- One of two side plates of a demolition arm's middle section, a welded box. The same part should serve left and right.
- Datum: the rear pivot's axis; u runs along the section, v up.
- Round tubes are welded through it: 57.15 mm at (0, 0), and 50.8 mm at (277, -117), (551, -117) and (1135, 0).
- Cover plates are welded between the sides, with outer faces at v 42 and v -55.
- M6 screws hold pin flags at (265, -85) and (539, -85), and hose clamps at u 215 and 590, v 37 and -53. Another M6 passes through at (1101, 0).
- Load: cylinders push with up to 60 kN at each of the two lower tubes. A rated tool bends the box with 2.5 kN·m. Two plates share both.
- People handle it by the edges.
- 120 a year.

This plate sets the positions of four pivots, so the outline and the tubes' holes are cut in one laser program from 6.35 mm S355. The tubes' holes are 0.3 mm over size, and their bores are finished in line after welding.

Between the pivots the plate is about 120 mm deep. Half of the 2.5 kN·m on one plate gives 1.25e6 / (6.35 × 120² / 6) = 82 MPa, without counting the cover plates. Two lobes of 38 mm radius reach down round the cylinder tubes and leave 12 mm of plate outside each hole. Both ends are rounded to 50 mm.

The upper edge stands 4 to 8 mm past the top cover plate, which gives the fillet weld a ledge. The lower edge has its last corner at (1040, -60), where the bottom cover ends, which gives this weld a ledge of nearly 5 mm to its end. With that corner at (880, -60) the edge would rise to v -54 at u 1040, and leave the cover standing out by about 1 mm. Four M6 holes are drilled and tapped straight into the plate, about one diameter of thread, and a fifth is a clearance hole. The clamps' two lower holes, at v -53, are left out of the plate. They reach down to v -56, 1 mm past the bottom cover's face, where its fillet weld would run into their threads. These two are drilled and tapped after welding, 12 mm deep, through the plate and into the cover's edge, in the setting that finishes the tubes' bores. Each cuts the cover's edge and the root of its weld over 6 mm of their length. The outline needs no handing. Long edges are broken by 0.3 mm.

The model, in CadQuery:

```python
"""Jib side."""

import math
import cadquery as cq

T6 = 6.35
EDGE_BREAK = 0.3  # on the long cut edges of sheet and plate that a hand meets
CLEAR = {3: 3.4, 4: 4.5, 5: 5.5, 6: 6.6, 8: 9, 10: 11, 12: 13.5, 16: 17.5, 22: 22.5}
SLIP = 0.3
BIG, SMALL = 30, 25  # pin diameters
BOSS_D = {BIG: 50.8, SMALL: 44.45}
MAIN_HUB_D = 57.15
FLAG_TAIL = 34
JIB_L = 1135
JIB_TOP = 42
JIB_RAM_TIP, STICK_RAM_BASE = (277, -117), (551, -117)
CLAMP_US = (215, 590)
CLAMP_V = -8
CLAMP_SCREWS = 90
FLAG_TO = dict(boom=-100, lift_base=-75, lift_tip=-20, jib_base=127, jib=-85, jib_tip=110, stick_base=110, stick=180,
               stick_tip=60, tilt_base=-150, leg=90, leg_tip=-90, leg_base=180, ear=180, blade_tip=-60)


class Eye(tuple):
    """x, y, r"""


def eye(centre, r):
    return Eye((*centre, r))


def polar(r, angle, centre=(0, 0)):
    return centre[0] + r * math.cos(math.radians(angle)), centre[1] + r * math.sin(math.radians(angle))


def heading(a, b):
    return math.degrees(math.atan2(b[1] - a[1], b[0] - a[0]))


def contour(*knots):
    """A closed anticlockwise outline: rounded corners (x, y, r), and eyes that it wraps round."""
    spans = []
    for a, b in zip(knots, knots[1:] + knots[:1]):
        ra, rb = (k[2] if isinstance(k, Eye) else 0 for k in (a, b))
        normal = heading(a, b) - math.degrees(math.acos((ra - rb) / math.dist(a[:2], b[:2])))
        spans.append([cq.Vector(*polar(ra, normal, a)), cq.Vector(*polar(rb, normal, b))])
    ways = [(b - a).normalized() for a, b in spans]
    for i, knot in enumerate(knots):
        if not isinstance(knot, Eye):
            back = knot[2] * math.tan(ways[i - 1].getAngle(ways[i]) / 2)
            spans[i - 1][1] -= ways[i - 1] * back
            spans[i][0] += ways[i] * back
    outline = cq.Workplane("XY").moveTo(spans[0][0].x, spans[0][0].y)
    for (_, end), (following, _) in zip(spans, spans[1:] + spans[:1]):
        outline = outline.lineTo(end.x, end.y).tangentArcPoint((following.x, following.y), relative=False)
    return outline.close()


def flag_screw(centre, name):
    return polar(FLAG_TAIL, FLAG_TO[name], centre)


plate = (
    contour(eye((0, 0), 50), (120, -72, 100), (215, -72, 45), eye(JIB_RAM_TIP, 38), (345, -72, 40), (485, -72, 40), eye(STICK_RAM_BASE, 38),
            (615, -76, 50), (1040, -60, 500), eye((JIB_L, 0), 50), (950, JIB_TOP + 4, 300))  # a ledge for the bottom cover's weld, to its end
    .extrude(T6)
    .faces("|Z").edges().chamfer(EDGE_BREAK)
)

result = (
    plate.faces(">Z").workplane(origin=(0, 0, 0))
    .pushPoints([(0, 0)]).hole(MAIN_HUB_D + SLIP)
    .pushPoints([JIB_RAM_TIP, STICK_RAM_BASE, (JIB_L, 0)]).hole(BOSS_D[BIG] + SLIP)
    .pushPoints([flag_screw((JIB_L, 0), "stick")]).hole(CLEAR[6])
    .pushPoints([flag_screw(JIB_RAM_TIP, "jib_tip"), flag_screw(STICK_RAM_BASE, "stick_base")]).hole(6)
    .pushPoints([(u, CLAMP_V + CLAMP_SCREWS / 2) for u in CLAMP_US]).hole(6)  # the clamps' lower holes are drilled and tapped after welding
)
```
